- A ram turns this lever, and the lever swings an aircraft's second flap element down.
- Datum: the fixed pivot on the wing bracket, with the flaps stowed; aft and up are positive.
- Flap pin: 58 mm aft, 108 mm up. Ram pin: 25 mm forward, 23 mm up.
- Pivot and flap pin are 8 mm shoulders that stand out 10 mm, in flanged bushes of 10 mm outside diameter with 1.5 mm flanges.
- The ram's 10 mm shoulder screw ends in an M8 thread, 8 mm long, which needs a seat in the lever. The ram's axis runs 8.3 mm beside the lever's face.
- Ram force: 1.5 kN, peak 2.5 kN; the lever turns about 73°.
- Another link moves close by in the same plane, so it must stay flat.
- Outdoors in salt air. Yearly need: 96.

The ram works 34 mm from the pivot at most, so its peak is 85 N m. The flap pin lies 123 mm away, and takes about 0.7 kN.

I make the lever an open triangle between the three pins. In the lever's own plane, its 8 mm wide bars then work mainly in tension and compression: about 2.5 kN on 8 x 8 mm is 39 MPa. A single curved arm would have to carry the whole moment in bending.

Water-jet-cut 7075 plate suits a flat outline at this number, with the bush bores reamed afterwards. A laser's heat would leave fine cracks along the edges of this alloy. At 8 mm thick, lever and bush flange leave 0.5 mm of end play on the 10 mm shoulders, and the ram's screw gets its full 8 mm of thread. Eyes of 16 mm leave 3 mm round the bushes. Anodising protects the plate.

The ram pushes 12.3 mm off the lever's middle plane, up to 31 N m. Pins and bush flanges have to take that, so their wear needs testing.

On its way to them, this moment bends the bars sideways. If one bar took it all, 31 N m on a section modulus of 85 mm³ would be 360 MPa, or about 400 MPa with the thrust. 7075 in the T6 temper yields at about 500 MPa, so the bars hold the peak with only 1.25 in hand. They need a fatigue test with the ram's force at its true offset.

CAD program (build123d, mm):

```python
"""Flap lever. X runs aft and Y up from the wing's leading edge, with the flaps stowed; the fixed pivot lies at (205, -160)."""

import math
from functools import cache
from build123d import *

PIVOT = {"bracket first": (183, -124), "bracket lever": (205, -160), "lever second": (263, -52), "rocker first": (214, -76), "rocker second": (197, -103),
         "crank first": (245, -62), "crank second": (224, -93), "crank third": (203, -125), "stay second": (290, -60), "stay third": (259, -95),
         "ram lever": (180, -137), "bracket ram": (-140, -155)}
LINK_T = 8
BUSH_D = 10
CARRIER_W = 12
LINK_W = 8
EYE_D = 16
CUT = Mode.SUBTRACT


def bars(pairs, width):
    """Round-ended bars between pairs of points, as one face."""
    with BuildSketch() as web:
        for a, b in pairs:
            a, b = Vector(a), Vector(b)
            with Locations((a + b) / 2):
                SlotCenterToCenter((b - a).length, width, rotation=math.degrees(math.atan2((b - a).Y, (b - a).X)))
    return web.sketch


def link(web, thick, holes):
    """A plate with holes, given as diameter and places."""
    with BuildPart() as plate:
        with BuildSketch():
            add(web)
            for d, places in holes.items():
                with Locations(places):
                    Circle(d / 2, mode=CUT)
        extrude(amount=thick / 2, both=True)
    return plate.part


def pivots(name):
    return [at for pair, at in PIVOT.items() if name in pair.split()]


def boned(chains, width, eyes):
    """Slim shanks along chains of points, with an eye round each pin."""
    with BuildSketch() as web:
        add(bars([pair for chain in chains for pair in zip(chain, chain[1:])], width))
        with Locations(eyes):
            Circle(EYE_D / 2)
    return web.sketch


def link_web(name):
    eyes = pivots(name)
    return boned([eyes + eyes[:1] * (name == "lever")], CARRIER_W if name == "crank" else LINK_W, eyes)


@cache
def make_flap_link(name):
    ram = PIVOT["ram lever"]
    return link(link_web(name), LINK_T, {BUSH_D: [at for at in pivots(name) if at != ram], **({8: [ram]} if name == "lever" else {})})  # bushes, M8


result = make_flap_link('lever')
```
